A 40 kHz ultrasonic transducer rings on after each pulse. If that ringing reaches the robot's plastic nose, its neighbour hears it and nearby walls are missed. This part carries the transducer and keeps the two apart.

- Transducer: 16 mm in diameter, 10 mm long, leads at its back.
- Carrier bore: 23.0 mm at the mouth, narrowing evenly to 22.4 mm at 16 mm deep. A lip with a 17 mm hole closes it there.
- The nose's face crosses the bore's mouth at about 7.5° from square at the two inner places, and at about 14° at the two outer ones.
- The sound must leave along the bore's axis without meeting an edge.
- Nothing else holds the transducer, and it must not fall out forward.
- Outdoors, sun and splashing pool water.
- Four per robot: 200,000 a year.

Only something soft between metal and plastic stops the ringing, and sun and pool water narrow that to EPDM, pressed in a mould. About 3 mm of it surrounds the transducer.

The outside is 23.0 mm at the back and about 23.4 mm at the mouth, so the bore squeezes it by 0.4 to 0.6 mm and it stays without glue. It ends 16 mm deep, against the carrier's lip.

The seat is 15.5 mm across, 0.5 mm under the transducer's size, and as long as the transducer. In front of it a lip narrows to 14.1 mm, so the transducer goes in from behind and can't leave forward.

From that lip a horn widens to about 18.6 mm at the mouth, clear of the sound's path. The mouth is cut at 11°, between the nose's two slants, so that one sleeve serves all four places; its edge strays from the nose's slant by about 0.7 mm at most. One half of the tool forms the horn, the other the seat.

The model, in OpenSCAD:

```openscad
// Sensor sleeve. Rubber horn that keeps the transducer's ringing out of the deck; its mouth is slanted like the nose.

$fn = 96;

SLEEVE_D = 23;
TRANSDUCER = [16, 10];

seat = 0.97 * TRANSDUCER[0] / 2;
slant = 11;

// A round piece along y from its half section (radius, place along the axis).
module turned(profile) {
    rotate([-90, 0, 0])
        rotate_extrude()
            polygon(profile);
}

difference() {
    turned([
        [SLEEVE_D / 2 - 0.8, -3.2],
        [SLEEVE_D / 2 + 0.2, -3.2],
        [SLEEVE_D / 2, 15.4],
        [SLEEVE_D / 2 - 0.6, 16],
        [seat, 16],
        [seat, 6],
        [seat - 0.7, 6],
        [seat - 0.7, 5.2]
    ]);

    // slanted mouth
    rotate([-slant, 0, 0])
        translate([-SLEEVE_D, -SLEEVE_D, -SLEEVE_D])
            cube([2 * SLEEVE_D, SLEEVE_D, 2 * SLEEVE_D]);
}
```
